A DN100 butterfly valve for water and glycol has a one-piece iron body and a metal disc. One part must seal the disc, the stems and both pipe flanges at 16 bar, from either side. Sizes count from where the pipe and stem axes cross.

- Body: 52 mm between faces. Its inner tongue is 40 mm wide with a 116 mm bore. On each side of it lies a recess 134 mm across and 6 mm deep.
- Disc: crowned rim, 104.5 mm across. Its hubs are 28 mm across, with rounded ends 49.25 mm above and below the pipe axis.
- Stems: 15.95 mm, one from above and one from below.
- Pipe flanges: flat, bolted to both faces without gaskets.
- Turning the disc should take no more than about 44 Nm.
- Water from -10 to 105 °C.
- Fitted by hand, 3,000 a year.

Three seals in one piece, fitted by hand into an undivided body, call for rubber that can be folded. EPDM suits hot water and glycol. It is moulded, with a split ring in the mould that forms the outer channel and draws out sideways.

The 40 mm channel wraps the tongue, so flow cannot drag the seat out. At 55 mm wide it stands (55 - 52) / 2 = 1.5 mm proud on each face, which the pipe flanges press flat. The outer edges are rounded by 1 mm to give that rubber some room.

The bore is 103 mm, so the disc presses in 0.75 mm. That is 12% of the 6.5 mm of rubber there; more would cost torque. The bore is straight for 10 mm in the middle and opens to 108 mm at the faces, so the squeeze builds up gradually.

Two flats, 38 mm across, lie 48 mm from the axis. The hubs press 1.25 mm into them all the time. The 15 mm stem holes grip the stems as a second seal.

The model, in CadQuery:

```python
"""Seat."""

import cadquery as cq

TONGUE_D, TONGUE_W = 116, 40
BORE, MOUTH, SEAT_D, SEAT_W, SEAT_FLAT, SEAT_EDGE = 103, 108, 134, 55, 48, 1
DISC_RIM = 5
STEM_D = 16


def revolved(points, axis=(0, 1)):
    return cq.Workplane("XZ").polyline(points).close().revolve(360, (0, 0), axis)


half = [(DISC_RIM, BORE / 2), (SEAT_W / 2, MOUTH / 2), (SEAT_W / 2, SEAT_D / 2), (TONGUE_W / 2, SEAT_D / 2), (TONGUE_W / 2, TONGUE_D / 2 + 0.04)]
seat = revolved(half + [(-x, r) for x, r in reversed(half)], (1, 0))
seat = seat.faces("<X or >X").edges(cq.selectors.RadiusNthSelector(-1)).fillet(SEAT_EDGE)

# flats under the disc's hubs
envelope = cq.Workplane("YZ").circle(TONGUE_D / 2 - 1).extrude(SEAT_W / 2, both=True)
for side in (-1, 1):
    flat = revolved([(0, side * SEAT_FLAT), (19, side * SEAT_FLAT), (27, side * 55), (0, side * 55)])
    seat = seat.union(flat.intersect(envelope))

# grips the stems
seat = seat.cut(cq.Workplane("XY").circle(STEM_D / 2 - 0.5).extrude(SEAT_D, both=True))

result = seat
```
